A belt-driven module needs a carrier for its idler that can be drawn back to tension the belt, then locked. The datum is the idler's axis; +x points along the belt to the drive.

- Axle: 12 mm, 70 long, with a flat 4 mm from its axis on the +x side of each end, tapped M4 at y = ±31. The idler is 50 wide and 43 across, and must drop in from above with its axle.
- Pull: 1.8 kN towards +x.
- Base: flat seats 24.8 below the axis, between shoulders 105 apart; M4 threads at x = -8, y = ±40.
- End plate: face at x = -38, with M5 clearance holes at y = ±31, 3.2 above the axis.
- Take-up: 4 mm.
- Keep clear of rails from x = 15, and of 22 mm buffer seats centred at y = ±47, 12.2 above the axis.
- 300 a year.

The belt pulls one way only, so the axle needs a firm face on one side and can be open above. I mill a U from 6061-T6 bar. Both axle seats are cut in one pass, which keeps them in line.

The axle's flats bear on lugs 9 x 9 mm in section. Each takes 900 N about 6 mm above the seat's floor: 5,400 / 121.5 = 44 MPa. M4 screws through the lugs hold the axle.

The arms stand at y = 26 to 35, 1 mm from the idler and 1 mm from the buffer seats. Threads for the M5 tension screws run 15 mm deep into them, almost in line with the pull. The feet, 8 mm thick and 104.6 mm wide, slide between the shoulders, and their slots allow the 4 mm of take-up.

CAD program (FreeCAD, mm):

```python
"""Yoke. Its origin lies on the idler's axis; its feet slide between the rail shoulders of the base.

The tension screws are turned from outside, and the lock screws from above, past the buffer posts."""

import FreeCAD as App
import Part
from FreeCAD import Vector
import math

SEAT_Z = 14
RAIL_Y = 45
RAIL_W = 15
PITCH = 5
MODULE = PITCH / math.pi
DRIVE_TEETH = 20
IDLER_TEETH = 24
AXIS_Z = 42
IDLER_X = 53
IDLER_Z = AXIS_Z - (IDLER_TEETH - DRIVE_TEETH) * MODULE / 2  # the upper run is level
YOKE_X, YOKE_BACK, YOKE_L, YOKE_TOP, YOKE_ARM, YOKE_R = 19, 7, 47, 48, (26, 35), 6.5
YOKE_FOOT_T, YOKE_PLAY, TAKE_UP, LOCK_X, LOCK_Y = 8, 0.2, 4, 45, 40
YOKE_W, TENSION_Y = 2 * (RAIL_Y - YOKE_PLAY) + RAIL_W, 31
AXLE_D, AXLE_FLAT, AXLE_SLOT_BACK, AXLE_LEAD_IN = 11.98, 4, 6.2, 1  # 12 g6; the belt draws its flats against the yoke's lugs
THREAD = {3: 0.5, 4: 0.7, 5: 0.8, 6: 1}  # pitches
CLEAR = {3: 3.4, 4: 4.5, 5: 5.5, 6: 6.6}  # ISO 273 medium
UP = Vector(0, 0, 1)
PLUS_X = Vector(1, 0, 0)
MINUS_X = Vector(-1, 0, 0)
BOTH = (-1, 1)


class Holes:
    """Like holes: their mouths, the way these face, and how they are finished (drill or tap)."""

    def __init__(self, at, out, d, depth, cut="drill"):
        self.at = at
        self.out = out
        self.d = d
        self.depth = depth
        self.cut = cut

    @property
    def core(self):
        return {"drill": self.d, "tap": self.d - THREAD.get(self.d, 0)}[self.cut]

    @property
    def drilled(self):
        return self.depth + {"drill": 0, "tap": 2 * THREAD.get(self.d, 0)}[self.cut]


YOKE_TENSION_TAPS = Holes([Vector(YOKE_X - IDLER_X, s * TENSION_Y, AXIS_Z - IDLER_Z) for s in BOTH], MINUS_X, 5, 15, "tap")
YOKE_LUG_HOLES = Holes([Vector(YOKE_X + YOKE_L - IDLER_X, s * TENSION_Y, 0) for s in BOTH], PLUS_X, CLEAR[4], YOKE_X + YOKE_L - IDLER_X - AXLE_FLAT)
YOKE_SLOTS = Holes([Vector(LOCK_X - IDLER_X, s * LOCK_Y, SEAT_Z + YOKE_FOOT_T - IDLER_Z) for s in BOTH], UP, CLEAR[4], YOKE_FOOT_T)


def drill(part, *sets):
    """Cuts sets of holes in the part."""
    for h in sets:
        for p in h.at:
            part = part.cut(Part.makeCylinder(h.d / 2, h.depth, p, h.out * -1))
            if h.drilled > h.depth:
                part = part.cut(Part.makeCylinder(h.core / 2, h.drilled, p, h.out * -1))
    return part


def slot(x, y, z, length, d, height):
    """An upright slot; length is that between the centres of its ends."""
    a, b, r = x - length / 2, x + length / 2, d / 2
    wire = Part.Wire([
        Part.LineSegment(Vector(a, y - r, z), Vector(b, y - r, z)).toShape(),
        Part.Arc(Vector(b, y - r, z), Vector(b + r, y, z), Vector(b, y + r, z)).toShape(),
        Part.LineSegment(Vector(b, y + r, z), Vector(a, y + r, z)).toShape(),
        Part.Arc(Vector(a, y + r, z), Vector(a - r, y, z), Vector(a, y - r, z)).toShape(),
    ])
    return Part.Face(wire).extrude(Vector(0, 0, height))


back, foot, top, c = YOKE_X - IDLER_X, SEAT_Z - IDLER_Z, YOKE_TOP - IDLER_Z, AXLE_LEAD_IN

yoke = Part.makeBox(YOKE_L, YOKE_W, YOKE_FOOT_T, Vector(back, -YOKE_W / 2, foot))
yoke = yoke.fuse(Part.makeBox(YOKE_L, 2 * YOKE_ARM[1], top - foot, Vector(back, -YOKE_ARM[1], foot))).removeSplitter()

pocket = Part.makeBox(YOKE_L, 2 * YOKE_ARM[0], top - foot, Vector(back + YOKE_BACK, -YOKE_ARM[0], foot))
pocket = pocket.makeFillet(YOKE_R, [e for e in pocket.Edges if e.BoundBox.ZLength > 1])
yoke = yoke.cut(pocket)
for p in YOKE_SLOTS.at:
    yoke = yoke.cut(slot(p.x, p.y, foot, 2 * TAKE_UP, YOKE_SLOTS.d, top - foot))

# the axle's seats
points = [(-AXLE_SLOT_BACK, -AXLE_D / 2), (AXLE_FLAT, -AXLE_D / 2), (AXLE_FLAT, top - c), (AXLE_FLAT + c, top),
          (-AXLE_SLOT_BACK - c, top), (-AXLE_SLOT_BACK, top - c)]
seats = Part.makePolygon([Vector(x, -YOKE_ARM[1], z) for x, z in points + points[:1]])
yoke = yoke.cut(Part.Face(seats).extrude(Vector(0, 2 * YOKE_ARM[1], 0)))

yoke = drill(yoke, YOKE_TENSION_TAPS, YOKE_LUG_HOLES)

result = yoke.removeSplitter()
Part.show(result)
```
